A robot's upper arm ends in a drive that turns everything below it about the arm's own axis. This part hangs from that drive and holds the elbow drive. Datum: the upper drive's output face on its axis; heights count downward.

- Output: spigot 28 mm in diameter and 2.5 mm long, six M4 threads on a 38 mm circle, and a 3 mm pin on that circle.
- The arm's cover closes to a 60 mm mouth at 54 mm.
- The elbow's axis lies crosswise at 125 mm, 18 mm ahead.
- The elbow drive is 85 mm in diameter. Its shoulder stands 24 mm to one side, with a nose of 61 mm diameter and 13 mm length pointing outward and eight M4 threads on a 75 mm circle. The forearm turns at the nose's end.
- A 5 mm cable comes down the axis.
- A plastic sleeve, 1.2 mm thick, covers the elbow drive. One M3 screw holds it to this part, 73 mm down, on the side away from the drive's nose.
- Peak torque of each drive: 110 N m.
- 100 a year.

The load path is a column, a bridge and a ring. One piece of milled 7075 keeps them stiff, without a joint at the corner.

The column is 48 mm across where it leaves the drive and 52 mm at the cover's mouth, which leaves it about 4 mm all round. Its 28 mm bore centres on the spigot and runs right through for the cable. Bending by 110 N m gives about 11.5 MPa, before the screw holes are taken off.

The six M4 screws are reached only from below. They grip 52 mm of the column, and their heads lie in deep counterbores. These need more metal round them, so the column grows to 52 mm just above the heads.

The bridge is 13 mm thick and ends 79 mm down, 3.5 mm above the elbow drive. The ring is 8 mm thick with a 61 mm bore. With 4 mm screw heads on it, 1 mm is left to the turning forearm.

CAD program (OpenSCAD, mm):

```openscad
/*
Elbow link. The black neck under the upper arm, and the ring that holds the elbow module.

The origin is the shoulder, 180 above the upper drive's output face; z points up, -y ahead, and +x to the ring's side.
*/

$fn = 96;
eps = 0.01;

ARM_YAW = 180;  // from the shoulder
UPPER_ARM_L = 305;
ELBOW_AHEAD = 18;
ELBOW_X = 37;
LEAD_IN = 0.5;

// M4 screws
CLEAR = 4.5;
COUNTERBORE = 8.1;

// The arm's joint module
nose_d = 61;  // pilot in the link that holds it
nose_l = 13;
grip = 8;  // of a link under the screw heads
mount_circle = 75;
mount_count = 8;
output_d = 48;
output_circle = 38;
output_count = 6;
spigot_d = 28;  // pilot in the link that it turns
spigot_l = 2.5;
pin_d = 3;

ARM_RING = 42.5;
ARM_HUB = 26;
COLUMN_GRIP = 52;
FORK_X = 33;

// the bridge under the neck: its heights, the front corner of its ends, and the drop of their bevels
ELBOW_TOP = -246;
ELBOW_UNDER = -259;
ELBOW_CHEEK = [FORK_X - 1, -14];
ELBOW_BEVEL = 9;

SLEEVE_M = 3;
SLEEVE_PITCH = 0.5;
SLEEVE_DEPTH = 7;

inner = ELBOW_X - nose_l;
outer = ELBOW_CHEEK[0];
front = ELBOW_CHEEK[1];


// A hole down from z = 0.
module drill(d, depth) {
    translate([0, 0, -depth])
        cylinder(d = d, h = depth + eps);
}

// A seat with a lead-in, open at both ends.
module bore(d, depth, lead = LEAD_IN) {
    rotate_extrude()
        polygon([
            [0, -depth - eps],
            [d / 2, -depth - eps],
            [d / 2, -lead],
            [d / 2 + lead + eps, eps],
            [0, eps]
        ]);
}

module bolt_circle(d, count) {
    for (k = [0 : count - 1])
        rotate(180 / count + k * 360 / count)
            translate([d / 2, 0, 0])
                children();
}

// Pilot and screw holes in the link that holds a module.
module module_seat(thickness) {
    translate([0, 0, -nose_l])
        mirror([0, 0, 1])
            bore(nose_d, thickness, $fn = 192);
    translate([0, 0, grip - nose_l])
        bolt_circle(mount_circle, mount_count)
            drill(CLEAR, grip + eps);
}

// Pilot, pin hole and screw holes in the link that a module turns.
module output_seat(thickness, grip) {
    bore(spigot_d, thickness);
    bolt_circle(output_circle, output_count) {
        drill(CLEAR, grip + eps);
        translate([0, 0, -thickness - eps])
            cylinder(d = COUNTERBORE, h = thickness - grip + eps);
    }
    translate([-output_circle / 2, 0, 0])
        drill(pin_d + 0.1, spigot_l + 1);
}

module tap(m, pitch, depth) {
    drill(m, depth);
    drill(m - pitch, depth + 3 * pitch);
}

// The plan of the bridge from the neck out to one side.
module elbow_neck() {
    hull() {
        circle(r = ARM_HUB);
        polygon([[0, 0], [outer, front], [outer, ARM_HUB]]);
    }
}

module elbow_bevel() {
    translate([0, 100, 0])
        rotate([90, 0, 0])
            linear_extrude(200)
                polygon([
                    [ARM_HUB + 0.5, ELBOW_TOP + eps],
                    [ARM_HUB + 0.5, ELBOW_TOP],
                    [outer, ELBOW_TOP - ELBOW_BEVEL],
                    [outer + 1, ELBOW_TOP - ELBOW_BEVEL],
                    [outer + 1, ELBOW_TOP + eps]
                ]);
}

// The ring and its web up to the bridge, drawn in (y, z).
module elbow_ring() {
    hull() {
        translate([-ELBOW_AHEAD, -UPPER_ARM_L])
            circle(r = ARM_RING, $fn = 192);
        polygon([
            [-ELBOW_AHEAD, -UPPER_ARM_L],
            [ARM_HUB, ELBOW_UNDER],
            [front - 5, ELBOW_UNDER]
        ]);
    }
}


difference() {
    union() {
        translate([0, 0, ELBOW_TOP])
            linear_extrude(-228 - ELBOW_TOP)
                circle(r = ARM_HUB);
        translate([0, 0, ELBOW_TOP - 1])
            cylinder(d = output_d, h = -ARM_YAW - ELBOW_TOP + 1);
        translate([0, 0, ELBOW_UNDER])
            linear_extrude(ELBOW_TOP - ELBOW_UNDER)
                elbow_neck();
        translate([inner, 0, 0])
            rotate([90, 0, 90])
                linear_extrude(outer - inner)
                    elbow_ring();
    }

    elbow_bevel();

    translate([0, 0, -ARM_YAW])
        output_seat(-ARM_YAW - ELBOW_UNDER, COLUMN_GRIP);

    translate([ELBOW_X, -ELBOW_AHEAD, -UPPER_ARM_L])
        rotate([90, 0, 90])
            module_seat(grip);

    translate([-ARM_HUB, 0, ELBOW_TOP - 7])
        rotate([0, -90, 0])
            tap(SLEEVE_M, SLEEVE_PITCH, SLEEVE_DEPTH);
}
```
